- Moves a syringe's plunger up and down with 40 N, over 61 mm.
- Datum: the lead screw's axis.
- The screw's polymer nut has an M10 x 1 thread, 13 long, and a flange of 12 x 2 on top.
- A fixed 3 mm rod, 9.5 to the left, keeps the carriage from turning. It runs in two plastic bushes, 4.5 outside and 3 long, pressed in.
- The plunger's axis is 11.5 ahead. Its steel holder goes in from below, with a spigot 6 across and 6 long; an M3 thumb screw comes down through it.
- Blocks at the screw's ends are 83 apart.
- A flat wall is 6.5 behind the axis. Free room: 18 to the left, 24 ahead, but only 9 to the right, where a solenoid and a sensor's nut stand on the wall.
- 500 a year, in dry indoor air.

The plunger is 11.5 mm off the screw, so 40 N try to tip the carriage with 460 N mm. The guide rod has to take that, and the further apart its bushes are, the better.

Between the blocks, 83 less 61 of travel leaves 22 mm. The body is 14 high, for the nut. Only the ear round the rod reaches 5 further down, which makes it 19 high and puts the bushes' middles 16 apart. Each then sees 460 / 16 = 29 N. With the nut's flange the total is 21, so 1 mm is spare.

I mill it from 6061 and cut the nut's thread and the bushes' bore in one set-up, as the screw binds if they aren't parallel.

The body is 16 wide and passes the wall at 0.2. Behind the nut's thread that leaves only 1.3 mm of metal. The spigot's bore is 7 deep, so the holder's shoulder seats first.

The model, in build123d:

```python
"""Plunger carriage. The origin is on the lead screw's axis."""

import math
from build123d import *

SLIDE_Y = (-22, -17)
GUIDE_ROD_D = 3
ROD_BUSH = (4.5, 3, GUIDE_ROD_D)
NEEDLE_Y = -40
SCREW_Y = -28.5
PLUNGER_ROD_X = -9.5
DRIVER_Z, DRIVER_W, DRIVER_FRONT = (42, 56), 16, -47
DRIVER_EAR_W, DRIVER_HEEL = 7, 5  # the guide's ear reaches below the carriage, so that its two bushes stand 16 apart
SPIGOT_D = 6
SPIGOT_L = 6
UP = (0, 0, 1)
DOWN = (0, 0, -1)
CLEARANCE = {2: 2.4, 3: 3.4, 4: 4.5, 5: 5.5}
HANG = (Align.CENTER, Align.CENTER, Align.MAX)
CUT = Mode.SUBTRACT


def on(normal, level, points):
    """Places on the face that looks along normal at level; points give the other two coordinates."""
    k = [abs(n) for n in normal].index(1)
    return [Plane((*p[:k], level, *p[k:]), z_dir=normal).location for p in points]


def about(size, middle=0):
    return (middle - size / 2, middle + size / 2)


def block(x, y, z, mode=Mode.ADD):
    with Locations((min(x), min(y), min(z))):
        Box(abs(x[1] - x[0]), abs(y[1] - y[0]), abs(z[1] - z[0]), align=Align.MIN, mode=mode)


def patch(u, v, radius=0, mode=Mode.ADD):
    with Locations((sum(u) / 2, sum(v) / 2)):
        if radius:
            RectangleRounded(abs(u[1] - u[0]), abs(v[1] - v[0]), radius, mode=mode)
        else:
            Rectangle(abs(u[1] - u[0]), abs(v[1] - v[0]), mode=mode)


def corners(sketch, points):
    return [min(sketch.vertices(), key=lambda v: math.dist((v.X, v.Y), p)) for p in points]


def bore(places, d, depth, lead_in=0, point=False):
    with Locations(*places):
        Cylinder(d / 2, depth, align=HANG, mode=CUT)
        if lead_in:
            Cone(d / 2, d / 2 + lead_in, lead_in, align=HANG, mode=CUT)
        if point:
            with Locations((0, 0, -depth)):
                Cone(0, d / 2, 0.3 * d, align=HANG, mode=CUT)


high, back, needle = DRIVER_Z[1] - DRIVER_Z[0], SLIDE_Y[0] - SCREW_Y - 0.2, [(0, NEEDLE_Y - SCREW_Y)]
with BuildPart() as carriage:
    with BuildSketch() as plan:
        patch(about(DRIVER_W), (DRIVER_FRONT - SCREW_Y, back))
        patch((PLUNGER_ROD_X - DRIVER_EAR_W / 2, 0), (-4, back))
        fillet(corners(plan, [(-DRIVER_W / 2, -4)]), 4.5)
    extrude(amount=high)
    block(about(DRIVER_EAR_W, PLUNGER_ROD_X), (-4, back), (-DRIVER_HEEL, 0))
    bore(on(UP, high, [(0, 0)]), 10, high)  # M10 x 1
    bore(on(UP, high, [(PLUNGER_ROD_X, 0)]) + on(DOWN, -DRIVER_HEEL, [(PLUNGER_ROD_X, 0)]), ROD_BUSH[0], high + DRIVER_HEEL, 0.3)
    bore(on(UP, high, needle), CLEARANCE[3], high)
    bore(on(DOWN, 0, needle), SPIGOT_D, SPIGOT_L + 1, 0.3)

result = carriage.part
```
